One cheek of a robot's elbow needs a crown that also adjusts its slip clutch. It is on show at arm's length, on bright nickel-plated metal, and 80 are needed yearly.

Measure from the floor of the cheek's seat, outward, in mm. The seat is 8.3 across and the cheek's own surface ends at 3.0. The hinge pin comes up the middle with an M2 thread from 1.3 to 3.4. A spring washer, 7 outside and 3.2 inside, lies on the floor; squeezed to 0.8 it pushes with about 130 N, and the elbow then slips at 0.1 N m.

The fitter sets the slip by turning this part against a torque gauge, then locks the thread. There is no access from the side.

This is a nut that has to pass as part of the cheek. I turn it from 7075-T6 and plate it to match.

At 8.2 mm across it leaves 0.05 mm all round in the seat. The flat underside sits 0.8 mm above the floor, where the washer gives its 130 N. The edge finishes level with the cheek at 3.0 mm, and a 16 mm radius domes the face up to 3.5 mm.

The M2 thread goes right through, so it can use all 2.1 mm of the pin's thread, and the pin's end lies 0.1 mm under the crown.

Hexagon flats or a slot would spoil the dome, and nothing can grip the rim inside the seat. Two 1.2 mm blind holes, 5.2 mm apart, take a pin spanner instead. Their floors leave 1.2 mm of metal above the spring.

CAD program (OpenSCAD, mm):

```openscad
// Elbow cap. The crown of one cheek, and the nut of the elbow's clutch: it squeezes the spring washer under it. A pin spanner sets it to slip at 0.1 N m. z runs outward from the elbow's centre; the floor of the cheek's seat is at z = 5.8.

$fn = 96;

WAVE_GAP = 0.8;
SIDES = [1, -1];  // left, right
CHEEK_FACE = 8.8;
CHEEK_END = 9.3;
PLUG_D = 8.2;  // the hinge pin's head and its nut lie flush in the cheeks
PLUG_FLOOR = 5.8;

// Points of the counterclockwise arc of radius r from a to b.
function arc(a, b, r, steps = 16) =
    let (
        d = b - a,
        chord = norm(d),
        c = (a + b) / 2 + [-d.y, d.x] / chord * sqrt(r * r - chord * chord / 4),
        start = atan2(a.y - c.y, a.x - c.x),
        sweep = 2 * asin(chord / 2 / r)
    )
    [for (i = [0 : steps])
        i == 0 ? a : i == steps ? b :
        c + r * [cos(start + sweep * i / steps), sin(start + sweep * i / steps)]];

// Posts or holes along z at (x, y).
module pillars(places, d, z0, z1) {
    for (p = places)
        translate([p.x, p.y, z0])
            cylinder(d = d, h = z1 - z0);
}

CLUTCH_SEAT = PLUG_FLOOR + WAVE_GAP;
PLUG_DOME = arc([PLUG_D / 2, CHEEK_FACE], [1, CHEEK_END], 16);
SPANNER_R = 2.6;
SPANNER_D = 1.2;
SPANNER_FLOOR = 7.8;

module cap() {
    difference() {
        rotate_extrude()
            polygon(concat(PLUG_DOME, [[1, CLUTCH_SEAT], [PLUG_D / 2, CLUTCH_SEAT]]));
        pillars([for (s = SIDES) [s * SPANNER_R, 0]], SPANNER_D, SPANNER_FLOOR, CHEEK_END);
    }
}

cap();
```
